- The rear half of a spring cylinder that balances a robot arm. A piston slides in it.
- Datum: the joint with the cast front half; distances run rearward.
- The front half has a recess 339.66 mm in diameter and 6 mm deep, which must centre this part.
- A cover closes the rear, 390 mm from the datum.
- Flange plates with 340.4 mm bores sit round both ends.
- A threaded boss, 32 mm across, is welded to the outside, its middle 150 mm from the datum.
- The piston's plastic guide ring, 316.2 mm outside, runs between 47 and 374 mm.
- In service the springs push on the front half and the piston only. While the unit is being pinned, the cover takes about 25 kN.
- Greased inside, oil mist outside. 300 a year.

With no spring force through it in service, this is a guide first. I saw it from S355 tube of 355.6 x 25 mm, which welds readily to the flange plates. It is turned to 340 mm outside and rough-bored before they go on, since rolled tube can be 3 mm off its size and their bores leave only 0.4 mm.

The bore is 316.4 mm, 0.2 mm over the guide ring. It is ground only after the flanges and the boss are on, since their welds would pull a finished bore out of round. The bore is the same from end to end, so the ring never crosses a step.

At the front, 5 mm of the tube stands past the joint as a pilot of 339.6 mm. It enters the recess with 0.06 mm of play and stops 1 mm short of its floor, so the flanges meet first. Pilot and bore are ground in one holding, which keeps the two halves in line.

The 11.8 mm wall carries the 25 kN at about 2 MPa.

CAD program (build123d, mm):

```python
"""Balancer tube.

z = 0 is its rear end, where the cover sits, and z runs forward: the joint with the front half, the brief's datum, is at z = 390.
"""

from functools import cache
from build123d import *

BARREL_BORE = 316
BARREL_REAR = -120
TUBE_D, TUBE_REAR, HONED_BORE = 340, -510, BARREL_BORE + 0.4
TUBE_PILOT = (TUBE_D - 0.4, 5)  # the tube's end centres it in the barrel


def outline(points):
    """The face inside corners (x, y) or (x, y, blend radius)."""
    with BuildSketch(mode=Mode.PRIVATE) as sketch:
        with BuildLine():
            Polyline(*[p[:2] for p in points], close=True)
        make_face()
        for x, y, radius in (p for p in points if len(p) == 3):
            fillet(sketch.vertices().sort_by_distance((x, y, 0))[0], radius)
    return sketch.face()


def turned(profile, place=Location()):
    """A profile of (radius, z) corners revolved about the place's Z."""
    with BuildPart(mode=Mode.PRIVATE) as part:
        revolve(Plane.XZ * outline(profile), Axis.Z)
    return place * part.part


def rod(d, z0, z1, place=Location(), bore=0):
    return turned([(bore / 2, z0), (d / 2, z0), (d / 2, z1), (bore / 2, z1)], place)


@cache
def make_balancer_tube():
    with BuildPart() as part:
        with BuildSketch():
            Circle(TUBE_D / 2)
            Circle(HONED_BORE / 2, mode=Mode.SUBTRACT)
        extrude(amount=BARREL_REAR - TUBE_REAR)
        add(rod(TUBE_PILOT[0], 0, TUBE_PILOT[1], Pos(0, 0, BARREL_REAR - TUBE_REAR), HONED_BORE))
    return part.part


result = make_balancer_tube()
```
